A wheelchair user's calf may rest on this cushion for hours with the leg raised.

What is fixed:
- It is glued to a flat board of 146.4 × 238.4 mm with bowed ends and rounded corners.
- Two tee nuts sit in the board's glued face, 45 mm from its middle toward one long side and 44 mm apart. Their flanges are 17 mm across and stand 1.2 mm proud.
- A 1 mm vinyl cloth is stretched over it and pulled round the board's edge. The cloth must lie without creases.

What is needed:
- Carries 200 N with a mean pressure under 20 kPa on its flat part.
- No edge that presses into the calf, at any tilt.
- The same shape every time, with no trimming at the bench.
- -20 to 50 °C.
- 20,000 a year.

A block cut from sheet would leave a square edge under the calf and creases at the corners, so the cushion is polyurethane foamed in a mould. It is parted at its flat back, and every piece comes out with the same shape.

The back matches the board's outline. It has no pockets for the tee nuts: their flanges press 1.2 mm into foam that is 18 to 19 mm thick there, and it gives that much. The foam is 19 mm thick in the middle, and its sides rise in a quarter ellipse, 28 mm wide and 19 mm high, all the way round. The calf therefore meets a slope wherever it leaves the pad.

That leaves a flat top of about 90 × 182 mm with bowed ends, some 15,000 mm². At 200 N the mean pressure there is 13 kPa.

The corners grow rounder toward the top, from about 10 mm radius at the board to 25 mm at the flat. This lets the cloth stretch over them instead of folding.

The model, in CadQuery:

```python
"""Pad foam."""

from math import atan2, cos, radians, sin, sqrt
import cadquery as cq

PAD_W = 154
PAD_LENGTH = 246
PAD_ARC = 92
PAD_CORNER = 14
RIM_T = 2.5
BOARD_Z = 4
BOARD_T = 6
FOAM_T = 19
COVER_T = 1
SHOULDER = 28
BOARD_INSET = RIM_T + COVER_T + 0.3


def pad_outline(z, inset, corner):
    """Straight sides and round ends, with the corners between them rounded."""
    half_w = PAD_W / 2 - inset
    arc = PAD_ARC - inset
    arc_y = PAD_LENGTH / 2 - PAD_ARC

    # centre of the corner arc, tangent to the side and to the end arc
    cx = half_w - corner
    cy = arc_y + sqrt((arc - corner) ** 2 - cx**2)
    a = atan2(cy - arc_y, cx)
    mx, my = cx + corner * cos(a / 2), cy + corner * sin(a / 2)
    ex, ey = arc * cos(a), arc_y + arc * sin(a)

    return (
        cq.Workplane("XY", origin=(0, 0, z))
        .moveTo(half_w, cy)
        .threePointArc((mx, my), (ex, ey))
        .threePointArc((0, arc_y + arc), (-ex, ey))
        .threePointArc((-mx, my), (-half_w, cy))
        .lineTo(-half_w, -cy)
        .threePointArc((-mx, -my), (-ex, -ey))
        .threePointArc((0, -arc_y - arc), (ex, -ey))
        .threePointArc((mx, -my), (half_w, -cy))
        .close()
        .val()
    )


skin = 0

sections = []
for angle in (0, 18, 36, 54, 72, 90):
    inset = BOARD_INSET + SHOULDER - (SHOULDER + skin) * cos(radians(angle))
    z = BOARD_Z + BOARD_T + (FOAM_T + skin) * sin(radians(angle))
    sections.append(pad_outline(z, inset, PAD_CORNER - BOARD_INSET + skin + angle / 6))

result = cq.Workplane(obj=cq.Solid.makeLoft(sections))
```
